This block holds the thrust bearing of a lead screw that drives a small router's gantry. It straddles a 20 x 40 mm aluminium side member, standing upright, with slots for M3 nuts 10 and 30 mm above its underside on both flanks. The 608 bearing (22 x 7 mm) sits on the centreline, 68.5 mm above that underside, and takes 135 N either way. A 14 mm collar turns against each side of it. A flat cap behind the bearing needs two 3.9 mm thread-forming screws, 15.5 mm to each side of the axis and 15.5 mm above it. From 10 mm ahead of the bearing's rear face, an end stop on the member may press back with 135 N. Keep within 24 mm of the centreline, and clear a 4 mm lead lying on the bench 17 mm out. One shape must serve both sides of the machine; we need 40 a year, for indoor use.

At 40 a year with no mould, I print it in PETG and bore only the bearing seat. The seat is 21.94 mm for a light press. It opens to the rear, with a 3 mm lip in front whose 16 mm bore lets the collar turn.

The thrust acts 48.5 mm above the mean height of the screws, so it tips the block with 135 x 48.5 = 6.5 N m. The saddle is 30 mm long but open below, so it can only press on the member at one end; the screws, 15 mm from either end, must hold it down with 6550 / 15 = about 437 N. Its legs are 10.9 mm thick and take two M3 screws each, into the slots. With its share of the thrust, each screw holds about 115 N. At a friction of 0.2 that takes 575 N of clamp, so tighten them to 0.35 N m, and again once the PETG has settled: a loose block rocks in the play of its holes. The upright plate is 10 mm thick and stands directly behind the end stop.

It prints on its front face. The layers then lie parallel to the plate, so bending doesn't peel them apart, and the seat faces up for boring. Both lower edges are cut back by 10 mm: the lead passes under either one, and the block fits left or right.

CAD program (CadQuery, mm):

```python
"""Middle block."""

import cadquery as cq

CELL = 20
HALF = CELL / 2
SIDE_H = 2 * CELL
SLOT_Z = (HALF, SIDE_H - HALF)
Y_SCREW_Z = 68.5
PLAY = 0.1  # a side, round the side member
PRESS = 0.06  # on the bearing's diameter
LEAD_IN = 0.5
EDGE = 1
M3_HOLE, M3_SINK = 3.4, 6.4
SLOT_GRIP = 6.7  # plastic under the head of an M3 x 12 that goes into a slot nut
MOTOR_PITCH = 31
MOTOR_HOLE = 3.2
MOTOR_SINK = 6
MOTOR_HOLES = [(u * MOTOR_PITCH / 2, v * MOTOR_PITCH / 2) for v in (1, -1) for u in (-1, 1)]
BEARING_D = 22
BEARING_W = 7
BEARING_SEAT = BEARING_D - PRESS
BLOCK_W, BLOCK_WALL, BLOCK_SOCKET = 42, 10, 20
BLOCK_H = Y_SCREW_Z + BLOCK_W / 2
BLOCK_CORNER, BLOCK_HEEL = 4, 10
SOCKET_H, SOCKET_BEVEL = 58.5, 4.5
BLOCK_BORE = 16
MIDDLE_HOLE_Y = 5
BOTH = (-1, 1)


def block_blank():
    """Plate with four screw holes in front of y = 0, and a saddle over the side member behind it; the upper two holes take the cap, and the lower two stay empty."""
    half = BLOCK_W / 2
    block = (
        cq.Workplane("YZ")
        .polyline([
            (-BLOCK_WALL, 0),
            (BLOCK_SOCKET, 0),
            (BLOCK_SOCKET, SOCKET_H - SOCKET_BEVEL),
            (BLOCK_SOCKET - SOCKET_BEVEL, SOCKET_H),
            (0, SOCKET_H),
            (0, BLOCK_H),
            (-BLOCK_WALL, BLOCK_H),
        ])
        .close()
        .extrude(half, both=True)
        .edges("|Y and >Z")
        .chamfer(BLOCK_CORNER)
    )
    # outer rim of the saddle
    block = (
        block.edges()
        .filter(lambda e: e.Center().y > EDGE and e.Center().z > EDGE and abs(e.Center().x) > half - BLOCK_CORNER)
        .chamfer(EDGE)
    )
    for s in BOTH:
        heel = (
            cq.Workplane("XZ")
            .polyline([(s * half, 0), (s * half, BLOCK_HEEL), (s * (half - BLOCK_HEEL), 0)])
            .close()
            .extrude(BLOCK_SOCKET, both=True)
        )
        block = block.cut(heel)

    # passage for the profile
    passage = (
        cq.Workplane("XY")
        .center(0, (BLOCK_SOCKET - BLOCK_WALL) / 2)
        .rect(CELL + 2 * PLAY, BLOCK_SOCKET + BLOCK_WALL)
        .extrude(SIDE_H)
    )
    # lead-in for the profile
    lead_in = (
        cq.Workplane("XZ", origin=(0, BLOCK_SOCKET, 0))
        .center(0, SIDE_H / 2 - LEAD_IN)
        .rect(CELL + 2 * (PLAY + LEAD_IN), SIDE_H + 4 * LEAD_IN)
        .extrude(LEAD_IN, taper=45)
    )
    screws = (
        cq.Workplane("XZ", origin=(0, 0, Y_SCREW_Z))
        .pushPoints(MOTOR_HOLES)
        .circle(MOTOR_HOLE / 2)
        .extrude(BLOCK_WALL)
    )
    heads = (
        cq.Workplane("XZ", origin=(0, BLOCK_SOCKET, Y_SCREW_Z))
        .pushPoints([(u, v) for u, v in MOTOR_HOLES if v < 0])
        .circle(MOTOR_SINK / 2)
        .extrude(BLOCK_SOCKET)
    )
    return block.cut(passage).cut(lead_in).cut(screws).cut(heads)


def block_bearing_seat():
    """Seat for a 608 behind a lip, reached along a groove in the saddle."""
    groove, seat, bore = BEARING_D / 2 + LEAD_IN, BEARING_SEAT / 2, BLOCK_BORE / 2
    return (
        cq.Workplane("XY", origin=(0, 0, Y_SCREW_Z))
        .polyline([
            (0, BLOCK_SOCKET),
            (groove, BLOCK_SOCKET),
            (groove, 0),
            (seat + LEAD_IN, 0),
            (seat, -LEAD_IN),
            (seat, -BEARING_W),
            (bore, -BEARING_W),
            (bore, -BLOCK_WALL),
            (0, -BLOCK_WALL),
        ])
        .close()
        .revolve(360, (0, 0, 0), (0, 1, 0))
    )


def make_middle_block():
    block = block_blank().cut(block_bearing_seat())
    wall = BLOCK_W / 2 - HALF
    for s in BOTH:
        side = cq.Plane(origin=(s * BLOCK_W / 2, MIDDLE_HOLE_Y, 0), xDir=(0, 0, 1), normal=(s, 0, 0))
        block = (
            block.copyWorkplane(cq.Workplane(side))
            .pushPoints([(z, 0) for z in SLOT_Z])
            .cboreHole(M3_HOLE, M3_SINK, wall - SLOT_GRIP, wall)
        )
    return block


result = make_middle_block()
```
